A hire helicopter with a 434 mm rotor needs a cover for its nose and works: 5,000 a year, pulled off forwards by hand at every battery change, and the first thing to touch the grass in a tumble.

Coordinates are from the floor under the main shaft, x forward, in mm. It hangs on two rubber grommets with a 4.6 waist at x -38.5, y ±20.9, z 83. In front, a block 3 thick and 15 wide is glued to its belly inside at x 72 to 75, and slips over a fixed tongue at z 30 to 31. It must clear the battery (front at x 95.5, z 38 to 61.5), a finger tab reaching x 102.5 at z 42, the motor wires (out to y 26 at x 33 to 41, z 65 to 70) and the swashplate links (radius 21, up to z 114), which may stand out at the top. The blades sweep at z 133. The motor, 43 across, from z 30 to 54 on the shaft, needs open air. Stay within 70 wide and x 135.

A tumble could open a glued seam along the nose, so I want one skin without a joint. The canopy is blown in PETG as a closed body, and a router then trims it and drills the two 4.6 mm grommet holes. PETG dents and springs back where a brittle plastic would crack.

The wall is 1 mm. The body is about 60 mm wide and 180 mm long, with its point at x 123. It is widest beside the shaft and full at x 40, where the motor wires bulge out. A collar rises round the swashplate to about z 109, which keeps 24 mm below the plane of the blades. It is blown with a closed dome, and the trim takes the dome off.

The lower cut runs above the motor and down to the chin at x 43.5, so the motor stands in the open. What remains behind is two wings that close toward the tail and carry the grommets. Creases along the shoulders stiffen the long flat top.

The model, in CadQuery:

```python
"""Canopy."""

import math
import cadquery as cq

POST_X = -38.5
POST_Z = 83
GROMMET_WAIST = 4.6
CANOPY_WALL = 1
CANOPY_FRAMES = [  # the battens' points: x; z of the keel; z and half width of the belt; z that the flank aims at; y and z of the shoulder's crease; z of the deck; rise of the spine
    (123, 48.5, 50, 1.5, 51, 0.8, 51.3, 51.5, 0),
    (122.5, 45, 48.5, 5, 52, 2, 53.3, 53.6, 0),
    (113, 39.5, 47.5, 8.5, 57, 3.5, 61.5, 62, 0.2),
    (98, 32.5, 48, 13, 64.5, 6, 73.5, 74, 0.8),
    (80, 25.5, 51, 18.5, 73, 10, 84.5, 85.2, 1.1),
    (60, 21, 55, 23.5, 81, 15, 94, 95.7, 1),
    (40, 20.5, 62, 28, 88, 18, 99, 102, 0),
    (20, 23, 68.5, 29.5, 99.5, 14, 101.5, 102.5, 0),
    (0, 34, 74, 30, 102.5, 13, 103, 103.5, 0),
    (-22, 48.5, 79, 26, 104.5, 12, 105, 105.5, 0),
    (-46, 65.5, 82, 19.5, 102, 9, 102.5, 103, 0),
    (-62, 71, 85, 12.5, 97, 6, 97.5, 98, 0)]
BELLY_FULL, SPINE_SHARE = 0.72, 0.62  # how square the bilge is; the spine's share of the deck's width
COAMING = [  # the collar round the swashplate: z, x of its front and rear, half width; above the rim it closes in a dome, which is trimmed off
    (92, 34.5, -55, 25.2), (100, 31.3, -54, 23.7), (108, 28.1, -53, 22.3), (116, 24.9, -50, 20.8), (120, 14, -30, 9), (120.5, 9, -5, 2)]
COAMING_X, COAMING_FULL = 8, 0.58  # where it is widest, and how square
CANOPY_RIM = [(45, 110), (26, 109), (3, 106.5), (-20, 103), (-41, 97), (-52, 90.5), (-56.5, 84.5), (-48, 78.5), (-36, 73), (-20, 67), (-4, 60.5)]
CANOPY_NOTCH = [CANOPY_RIM[-1], (9, 60), (27, 57), (42, 52), (50, 44.5), (49, 37), (43.5, 29)]


def faired(rows):
    """Twice as many rows, nearer to the battens that the given ones steer."""
    mix = lambda *shares: tuple(sum(k * v for (k, _), v in zip(shares, column)) for column in zip(*(row for _, row in shares)))
    between = [q for a, b, c in zip(rows, rows[1:], rows[2:]) for q in (mix((1 / 2, a), (1 / 2, b)), mix((1 / 8, a), (3 / 4, b), (1 / 8, c)))]
    return [rows[0], *between, mix((1 / 2, rows[-2]), (1 / 2, rows[-1])), rows[-1]]


def along(steps, *poles):
    """Points on a Bezier curve, all but its last."""
    last = len(poles) - 1
    return [sum((cq.Vector(p) * (math.comb(last, i) * (k / steps) ** i * (1 - k / steps) ** (last - i)) for i, p in enumerate(poles)), cq.Vector()) for k in range(steps)]


def both_halves(half):
    """A ring of points from its left half, which begins and ends in the middle plane."""
    return half + [cq.Vector(p.x, -p.y, p.z) for p in half[-2:0:-1]]


def lofted(rings, axis, wall, creases=()):
    """A solid through rings of points that follow each other along an axis, or the room that far inside it. The skin folds at the points named in creases."""
    wires = []
    for k, ring in enumerate(rings):
        before, after = rings[max(k - 1, 0)], rings[min(k + 1, len(rings) - 1)]
        side = lambda j: (ring[j] - ring[j - 1]).normalized()
        points = [p - (after[j] - before[j]).cross(side(j) + side((j + 1) % len(ring))).normalized() * wall for j, p in enumerate(ring)]
        if ring is before or ring is after:
            level = sum(p.dot(axis) for p in points) / len(points)
            points = [p + axis * (level - p.dot(axis)) for p in points]
        runs = [(points * 2)[a:b + 1] for a, b in zip(creases, [*creases[1:], creases[0] + len(points)])] if creases else []
        wires.append(cq.Wire.assembleEdges(
            [cq.Edge.makeSpline(run, parameters=list(range(len(run)))) for run in runs] or
            [cq.Edge.makeSpline(points, periodic=True, parameters=list(range(len(points) + 1)))]))
    return cq.Workplane(obj=cq.Solid.makeLoft(wires))


def canopy_frame(x, keel, belt, half, aim, shoulder_y, shoulder_z, deck, rise):
    """From the keel up: bilge, flank, the ledge inside the shoulder's crease, and the spine."""
    foot_y, drop = SPINE_SHARE * shoulder_y, deck - shoulder_z
    foot, crown = (x, foot_y, deck - drop * SPINE_SHARE ** 2), (x, 0, deck + rise)
    return both_halves([*along(7, (x, 0, keel), (x, BELLY_FULL * half, keel), (x, half, belt + BELLY_FULL * (keel - belt)), (x, half, belt)),
                        *along(6, (x, half, belt), (x, half, aim), (x, shoulder_y, shoulder_z)),
                        *along(2, (x, shoulder_y, shoulder_z), (x, (shoulder_y + foot_y) / 2, deck - drop * SPINE_SHARE), foot),
                        *along(2, foot, (x, foot_y / 2, deck + rise), crown), cq.Vector(crown)])


def coaming_ring(z, front, rear, half):
    widest, side = (COAMING_X, half, z), COAMING_FULL * half
    toward = lambda x: (COAMING_X + COAMING_FULL * (x - COAMING_X), half, z)
    return both_halves([*along(8, (rear, 0, z), (rear, side, z), toward(rear), widest),
                        *along(4, widest, toward(front), (front, side, z), (front, 0, z)), cq.Vector(front, 0, z)])


def canopy_hull(wall=0):
    return lofted([canopy_frame(*row) for row in faired(CANOPY_FRAMES)], cq.Vector(1, 0, 0), wall, (13, 15, 19, 21))


def canopy_body(wall=0):
    """The closed body as it is blown, or the room that far inside it."""
    return canopy_hull(wall).union(lofted([coaming_ring(*row) for row in faired(COAMING)], cq.Vector(0, 0, 1), wall))


def canopy_outline():
    """What the trimming leaves, seen from the side."""
    chin, ahead = CANOPY_NOTCH[-1][0], CANOPY_FRAMES[0][0] + 7
    return (
        cq.Workplane("XZ")
        .spline(CANOPY_RIM)
        .spline(CANOPY_NOTCH)
        .lineTo(chin, 0)
        .lineTo(ahead, 0)
        .lineTo(ahead, CANOPY_RIM[0][1])
        .close()
    )


post_hole = cq.Workplane("XZ", origin=(POST_X, 40, POST_Z)).circle(GROMMET_WAIST / 2).extrude(80)

result = (
    canopy_body()
    .cut(canopy_body(CANOPY_WALL))
    .intersect(canopy_outline().extrude(40, both=True))
    .cut(post_hole)
)
```
